Under a servo's brass output shaft, a pin must steady the output, carry an idling gear and turn a position sensor. Heights start at a plastic thrust pad, z = 0, 2.6 mm across with a 1.98 mm hole. Below it are a bronze bush of 1.53 mm bore (z = -1.7 to -0.1) and the sensor's rotor, with a 1.5 mm hole that has a flat 0.41 mm from the axis; the sensor ends at z = -4.0. The idling gear, bore 1.54 mm, must rest at z = 0.9. The shaft's socket starts at z = 3.6, is 1.5 mm wide up to 6.15 and 1.4 mm from there to its floor at 6.6. A wheel passes 1.39 mm from the axis just above the pad. The bush sees 30 N sideways, and a horn being fitted pushes down with 30 N. The shaft is pressed on against an anvil underneath. Output: 200,000 a year.

The pin is slender and loaded sideways. Where it enters the shaft, 30 N on a lever of 4.5 mm bends it by 135 N mm, or about 400 MPa at 1.51 mm. It is hardened 42CrMo4, ground on both diameters because gear and bush run on them.

A collar takes the 30 N push and carries the gear. At 2.5 mm across it clears the passing wheel by 0.14 mm and loads the pad with 30 / 1.83 mm² = 16.4 MPa. It is 0.9 mm high, to the gear's level. Upsetting it from wire in one blow wastes little steel, where turning would cut most of the bar away.

Above the collar the pin is 1.51 mm, a light press in the socket; below it is 1.5 mm. The chamfer at its top is 0.7 mm long and 0.3 mm deep: at z = 6.15, where the socket narrows to 1.4 mm, the pin is down to 1.30 mm and clears the step by 0.05 mm a side. With a chamfer of 0.5 by 0.2 mm it would still be 1.47 mm there, and meet the step 0.09 mm before the floor; 0.7 by 0.2 mm would clear it by less than 0.02 mm a side, too little for a drilled hole slightly off centre. The flat lies 0.44 mm from the axis, 0.03 tight in the rotor, so the sensor follows without play. The tapered point stands 0.2 mm out of the sensor to meet the anvil.

The model, in CadQuery:

```python
"""Output tail. Steel pin whose collar stands on z = 0: the output is pressed on above, and the flat below is tight in the potentiometer"""

import cadquery as cq

DECK_Z = 14.7
LEAD_IN = 0.2
DECK_T = 0.9
PAD_H = 0.1
UNDER_DECK_Z = DECK_Z - DECK_T
POT_H = 3.0
POT_BORE, POT_FLAT = 1.5, 0.41  # the rotor's flatted hole; the flat is measured from the axis
FACE_2 = 0.6
FACE_3 = 0.9
FACE_4 = 1.2
WHEEL_GAP = 0.3
GEAR_2_Z = DECK_Z + PAD_H
GEAR_3_Z = GEAR_2_Z + FACE_2 + WHEEL_GAP
GEAR_4_Z = GEAR_3_Z + FACE_3 + WHEEL_GAP
OUTPUT_Z = GEAR_4_Z + FACE_4 + WHEEL_GAP
TAIL_D, TAIL_PRESS, TAIL_FLAT_PRESS, TAIL_FLAT_L = POT_BORE, 0.01, 0.03, 2.6
TAIL_COLLAR_D, TAIL_COLLAR_H, TAIL_ROOT_R = 2.5, GEAR_3_Z - GEAR_2_Z, 0.05
TAIL_POINT, TAIL_CHAMFER = (0.5, 0.35), (0.7, 0.3)  # along and across; the chamfer clears the step in the socket
SOCKET_D = 1.5
SOCKET_L = 3.0
TAIL_AXLE_D, TAIL_FLAT = SOCKET_D + TAIL_PRESS, POT_FLAT + TAIL_FLAT_PRESS
TAIL_L = GEAR_2_Z - UNDER_DECK_Z + POT_H + LEAD_IN  # its point stands out under the potentiometer, for the anvil
TAIL_H = OUTPUT_Z + SOCKET_L - GEAR_2_Z

tail = (
    cq.Workplane("XZ")
    .moveTo(0, -TAIL_L)
    .lineTo(TAIL_D / 2 - TAIL_POINT[1], -TAIL_L)
    .lineTo(TAIL_D / 2, TAIL_POINT[0] - TAIL_L)
    .lineTo(TAIL_D / 2, -TAIL_ROOT_R)
    .tangentArcPoint((TAIL_D / 2 + TAIL_ROOT_R, 0), relative=False)
    .lineTo(TAIL_COLLAR_D / 2, 0)
    .lineTo(TAIL_COLLAR_D / 2, TAIL_COLLAR_H)
    .lineTo(TAIL_AXLE_D / 2 + TAIL_ROOT_R, TAIL_COLLAR_H)
    .tangentArcPoint((TAIL_AXLE_D / 2, TAIL_COLLAR_H + TAIL_ROOT_R), relative=False)
    .lineTo(TAIL_AXLE_D / 2, TAIL_H - TAIL_CHAMFER[0])
    .lineTo(TAIL_AXLE_D / 2 - TAIL_CHAMFER[1], TAIL_H)
    .lineTo(0, TAIL_H)
    .close()
    .revolve(360, (0, 0), (0, 1))
)
flat = (
    cq.Workplane("XY")
    .box(TAIL_D, TAIL_D, TAIL_FLAT_L, centered=(False, True, False))
    .translate((TAIL_FLAT, 0, -TAIL_L))
)

result = tail.cut(flat)
```
